Design the compound gear just before a servo's output. Heights count from its lower end, in mm.
- It turns on a fixed 1.4 steel pin. Below, at −0.05, lies another gear. Above, the pin's socket, 3.0 across, comes down to 7.9.
- It drives an acetal wheel: 25 teeth, module 0.65, 25°, at 11.05 centres, with its top at 5.0. Its teeth are 1.35 modules thick on the pitch circle, and it is 17.2 over the tips. That wheel's shaft, 6.8 across, continues upward.
- It is driven from the opposite side, at 9.0 centres, by a 9-tooth pinion of glass-filled nylon, module 0.4, 25°, from 5.0 to 8.5. The pinion's teeth are 1.85 modules thick on the pitch circle, and it is 4.6 over the tips. Below 5.0 that gear's body is 9.2 across, down to its wheel, which is 15.2 across, has its top at −0.4 and reaches under this gear.
- At stall: 76 N on the output mesh, 34 N on the other; 146 rpm when unloaded.
- It is dropped into both meshes from above, last of all the gears.
- Greased, 0 to 40 °C; 200,000 a year.

With 76 N on a small pinion, plain acetal teeth would have little margin. I mould the gear in PBT-GF30, which also differs from both resins that it meets.

The centre distances settle the teeth: 9 for the pinion and 36 for the wheel. The pinion's teeth are 1.7 modules thick on the pitch circle, for strength at the foot, where I estimate a peak of 100 MPa at stall, to be tested. It is 5.4 mm long, so the wheel above clears the output wheel by 0.4 mm.

The 36-tooth wheel is 3.1 mm thick and 15.0 mm over its tips, which just passes the output shaft. Its top has a dish 10 mm wide and 0.7 mm deep. The pin's socket dips into it, with 0.1 mm of end float, so the pin is held closer to the load.

The bore has 0.04 mm of play for grease. Both sets of teeth are chamfered at their lower ends, because the gear slides down into two meshes at once.

The part in CadQuery (millimetres):

```python
"""Third gear, with its lower end at z = 0. The z values in "stages" are the wheels' undersides, counted from the servo's base."""

import cadquery as cq
from math import acos, cos, hypot, pi, radians, sin, sqrt, tan

inner_radius = 0.4
small_lead_in = 0.15
stages = {
    1: dict(module=0.3, pinion=9, wheel=47, angle=20, tips=(1.4, 0.6), thick=1.8, z=22.5, face=0.8),
    2: dict(module=0.3, pinion=11, wheel=49, angle=25, tips=(1.2, 0.8), thick=1.8, z=23.8, face=1.2),
    3: dict(module=0.4, pinion=9, wheel=36, angle=25, tips=(1.25, 0.7), thick=1.85, z=30.8, face=3.1),
    4: dict(module=0.65, pinion=9, wheel=25, angle=25, tips=(1.15, 0.7), thick=1.7, z=24.6, face=5.8),
}
backlash, root_clearance = 0.06, 0.2  # in millimetres, and in modules
wheel_tops = {n: s["z"] + s["face"] for n, s in stages.items()}
centre_pin_d = 1.4
gear_play = 0.04
wheel_gap = 0.4
dish_d, dish_depth = 10, 0.7  # in the third gear's wheel: the pin's socket dips into it
third_gear_z = wheel_tops[2] + wheel_gap


def half_section(points):
    """A section of (diameter, height) points, to be revolved about the upright axis."""
    return cq.Workplane("XZ").polyline([(d / 2, z) for d, z in points]).close()


def polar(radius, angle):
    return radius * cos(angle), radius * sin(angle)


def tip_d(stage, member):
    s = stages[stage]
    return s["module"] * (s[member] + 2 * s["tips"][member == "wheel"])


def teeth(stage, member, z=0):
    """Involute outline of a stage's "pinion" (a tooth on +x) or "wheel" (a gap on +x), with rounded roots."""
    s, alpha, is_pinion = stages[stage], radians(stages[stage]["angle"]), member == "pinion"
    module, count = s["module"], s[member]
    thick = s["thick"] if is_pinion else pi - s["thick"] - backlash / module
    base, tip = module * count / 2 * cos(alpha), tip_d(stage, member) / 2
    form = tip - sum(s["tips"]) * module
    root = form - root_clearance * module
    at_base = thick / count + tan(alpha) - alpha
    first, last = (sqrt(max(r / base, 1) ** 2 - 1) for r in (form, tip))
    radii = [base * hypot(1, first + (last - first) * k / 4) for k in range(5)]
    flank = [(r, at_base - tan(acos(base / r)) + acos(base / r)) for r in radii]
    if form < base:
        flank[0] = (form, at_base)
    pitch, foot, land = 2 * pi / count, flank[0][1], flank[-1][1]
    turns = [pitch * (k + (0 if is_pinion else 0.5)) for k in range(count)]
    outline = cq.Workplane("XY", origin=(0, 0, z)).moveTo(*polar(form, turns[0] - foot))
    for turn in turns:
        outline = (
            outline.spline([polar(r, turn - half) for r, half in flank[1:]], includeCurrent=True)
            .threePointArc(polar(tip, turn), polar(tip, turn + land))
            .spline([polar(r, turn + half) for r, half in reversed(flank[:-1])], includeCurrent=True)
            .threePointArc(polar(root, turn + pitch / 2), polar(form, turn + pitch - foot))
        )
    return outline.close()


def tooth_entry(stage, member, z, inward):
    """The half section of the chamfer on the teeth's ends at height z, by which they slide into mesh; the teeth lie above (1) or below (-1)."""
    d, c = tip_d(stage, member), small_lead_in
    return half_section([(d - 2 * c, z), (d + 2 * c, z), (d + 2 * c, z + 2 * c * inward)])


def pin_bore(pin_d, bottom, top):
    """The half section of a gear's greased running bore, with a lead-in below."""
    d, c = pin_d + gear_play, small_lead_in
    return half_section([(0, bottom), (d + 2 * c, bottom), (d, bottom + c), (d, top), (0, top)])


step, top = stages[3]["z"] - third_gear_z, wheel_tops[3] - third_gear_z
dish = (
    half_section([(0, top), (0, top - dish_depth), (dish_d - 0.2, top - dish_depth), (dish_d, top)])
    .revolve()
    .faces("<Z")
    .edges()
    .fillet(inner_radius)
)
result = (
    teeth(4, "pinion")
    .extrude(step)
    .rotate((0, 0, 0), (0, 0, 1), 180)
    .union(teeth(3, "wheel", step).extrude(top - step))
    .cut(tooth_entry(4, "pinion", 0, 1).revolve())
    .cut(tooth_entry(3, "wheel", step, 1).revolve())
    .cut(dish)
    .cut(pin_bore(centre_pin_d, 0, top).revolve())
)
```
